- Level floor of the track outside a feeder bowl. It must pass upright inserts (6 diameter, 8 high) and drop lying ones into a pan below.
- Datum: bowl axis, mm; inserts travel clockwise.
- Bowl wall: outside radius 100.
- Outer wall's inner face: radius 100 about (-26, -4), then 2 straight, then radius 155.1 about (22.8, -29.8), then straight along y = 125.3 to x = 132.
- A banked floor joins at 183°.
- A retaining rail runs 6.6 from the outer wall, its edge 6.5 above this floor. From about 137° on it reaches down as a 1.5 thick chute wall.
- The pan catches whatever drops before 143°.
- A brace and three small lugs are welded below.
- Shaking at 100 Hz; 100 a year.

Sorting is done by the floor's edge and the rail above it, so the piece stays flat: 1.5 mm 304, laser cut and welded between the two walls.

From 172° to 143° the floor shrinks to a ledge 3.5 mm wide. An upright insert against the wall has its axis at 3 mm and still stands. A scallop of 45 mm radius then narrows the ledge to 2.3 mm, so every insert's middle hangs over the edge. The upright one leans on the retaining rail, which overlaps its top by 1.5 mm. A lying one is 6 mm high, clears the rail by 0.5 mm and rolls off.

After the ledge the floor fills the space to the bowl again, where it can be welded. Along the chute it is 8.1 mm wide: the 6.6 mm way plus the 1.5 mm wall that stands on it.

The part in build123d (millimetres):

```python
"""Track floor. At the scallop, upright inserts lean on the retaining rail and pass; lying ones roll off under it."""

from math import cos, radians, sin
from build123d import *

INSERT_D = 6
CHUTE_W = INSERT_D + 0.6
RAIL_Y, RAIL_X, RAIL_L = 122, 309, 352
CHUTE_GAP = 1
SHEET = 1.5
BOWL_R = 100
TRACK_CENTRE, TRACK_R, TRACK_JOIN, TRACK_FLAT = (-26, -4), 100, 150, 2  # inner face of the outer wall: two arcs and a straight
TRACK_WALL_START = 264
TRACK_WALL_STEP = 131
CHUTE_END = RAIL_X - RAIL_L / 2 - CHUTE_GAP
TRACK_END = 105
BANK_END = 183
SELECTOR, LEDGE_W = (172, 143), 3.5  # the ledge under the file of inserts
SCALLOP_AT, SCALLOP_R, SCALLOP_LEDGE = 146.5, 45, 2.3  # here the ledge is less than half an insert wide
UP = (0, 0, 1)


def polar(radius, angle, centre=(0, 0)):
    return (centre[0] + radius * cos(radians(angle)), centre[1] + radius * sin(radians(angle)))


def sector(start, end, reach=300):
    """A wedge about the axis, clockwise from start to end."""
    return Polygon((0, 0), *[polar(reach, end + (start - end) * k / 4) for k in range(5)], align=None, mode=Mode.PRIVATE)


TRACK_KNEE = polar(TRACK_FLAT, TRACK_JOIN - 90, polar(TRACK_R, TRACK_JOIN, TRACK_CENTRE))
CHUTE_Y = RAIL_Y + CHUTE_W / 2
CHUTE_R = (CHUTE_Y - TRACK_KNEE[1]) / (1 - sin(radians(TRACK_JOIN)))
CHUTE_CENTRE = polar(-CHUTE_R, TRACK_JOIN, TRACK_KNEE)


def track_line(inward, start, end=None):
    """A line beside the track's outer wall, from one angle of its arcs to another, or on to the chute's end."""
    edges = []
    for centre, radius, first, last in ((TRACK_CENTRE, TRACK_R, start, TRACK_JOIN), (CHUTE_CENTRE, CHUTE_R, min(start, TRACK_JOIN), end or 90)):
        if first > last:
            points = [polar(radius - inward, a, centre) for a in (first, (first + last) / 2, last)]
            if edges:
                edges.append(Edge.make_line(edges[-1] @ 1, points[0]))
            edges.append(Edge.make_three_point_arc(*points))
    if end is None:
        edges.append(Edge.make_line(edges[-1] @ 1, (CHUTE_END, CHUTE_Y - inward)))
    return edges


def track_band(outer, inner, start, end=None):
    a, b = track_line(outer, start, end), track_line(inner, start, end)
    return Face(Wire([*a, Edge.make_line(a[-1] @ 1, b[-1] @ 1), *b, Edge.make_line(b[0] @ 0, a[0] @ 0)]))


def track_room(inward):
    edges = track_line(inward, TRACK_WALL_START)
    return Face(Wire([*edges, Edge.make_line(edges[-1] @ 1, (0, 0)), Edge.make_line((0, 0), edges[0] @ 0)]))


with BuildPart() as floor:
    with BuildSketch():
        add(track_room(0))
        add(sector(BANK_END, TRACK_END), mode=Mode.INTERSECT)
        add(track_band(0, CHUTE_W + SHEET, TRACK_WALL_STEP))
        Circle(BOWL_R, mode=Mode.SUBTRACT)
        scallop = Circle(SCALLOP_R, mode=Mode.PRIVATE).moved(Pos(*polar(CHUTE_R - SCALLOP_LEDGE - SCALLOP_R, SCALLOP_AT, CHUTE_CENTRE)))
        for opening in (track_room(LEDGE_W), scallop):
            add(sector(*SELECTOR) & opening, mode=Mode.SUBTRACT)
    extrude(amount=SHEET, dir=UP)

result = floor.part
```
